In a press's force gauge this part turns oil pressure into movement: 971 bar should shift a link's pin by about 2.9 mm. Its fixed end is brazed into a slot pointing right and 20 degrees down; from there the free end lies 8.8 mm left, 61.7 mm down and 14.3 mm forward, points 45 degrees down to the left, and is brazed 5 mm deep into an end piece whose pin sits 7 mm beyond it. Both seats are 3.64 mm across and 4.14 mm front to back, with 1.77 mm corners. The round case leaves a 49 mm radius about a point 13.2 mm left of and 27.7 mm below the fixed end, with 4.2 mm free behind the slot's centre and 20 mm in front; 20,000 a year must stand 50 pressings a day with abrupt pressure drops.

A coiled oval tube needs no moving seal, whose friction would show as error. Pressure rounds the section, which is flattened towards the coil's axis, and the coil opens. I estimate 2.9 degrees at 971 bar over 1,195 degrees of winding. The pin is 58 mm from the coil's axis, so it moves 58 × 2.9 × π / 180 = 2.9 mm. One turn alone would give only 0.9 degrees.

With an 11 mm coil radius and a straight 24 mm leg, the coil stays 3 mm clear of the case. A pitch of 4.3 mm leaves 0.3 mm between turns, so they do not rub. The 50 mm arm lengthens the lever.

With a 0.6 mm wall I expect about 570 MPa in the bore, still to be tested. That calls for 42CrMo4, wound soft, then hardened and tempered on its arbor to keep its shape. The 3.5 x 4 mm section leaves 0.07 mm a side for braze. Pressure pushes it out of the end piece with 11.5 mm² × 97.1 MPa = 1.1 kN.

CAD program (CadQuery, mm):

```python
"""Bourdon tube. Oval tube: a leg, a clockwise helix about the origin and a straight arm.

The fixed end is centred at (-24, 11, 0). x runs along the leg, so in the gauge it points right and 20 degrees down; z points forward.
"""

import cadquery as cq

TUBE_W, TUBE_H, TUBE_WALL, TUBE_CORNER_R, TUBE_Z = 3.5, 4, 0.6, 1.7, 5
LEG_L = 24
ARM_L = 50
COIL_R, COIL_PITCH, COIL_WRAP = 11, 4.3, 1195
LINK_Z = TUBE_Z + COIL_PITCH * COIL_WRAP / 360

bore = (
    cq.Sketch()
    .rect(TUBE_W - 2 * TUBE_WALL, TUBE_H - 2 * TUBE_WALL)
    .vertices()
    .fillet(TUBE_CORNER_R - TUBE_WALL)
    .reset()
)
section = (
    cq.Sketch()
    .rect(TUBE_W, TUBE_H)
    .vertices()
    .fillet(TUBE_CORNER_R)
    .reset()
    .face(bore, mode="s")
)
start = cq.Plane(origin=(0, COIL_R, 0), xDir=(0, 1, 0), normal=(1, 0, 0))
coil = cq.Wire.makeHelix(COIL_PITCH, LINK_Z - TUBE_Z, COIL_R, lefthand=True).rotate(
    cq.Vector(0, 0, 0), cq.Vector(0, 0, 1), 90
)

tube = cq.Workplane(start).placeSketch(section).sweep(coil, isFrenet=True)
leg = cq.Workplane(start).placeSketch(section).extrude(-LEG_L)
arm = (
    cq.Workplane(start)
    .placeSketch(section)
    .extrude(ARM_L)
    .rotate((0, 0, 0), (0, 0, 1), -COIL_WRAP)
    .translate((0, 0, LINK_Z - TUBE_Z))
)

result = tube.union(leg).union(arm)
```
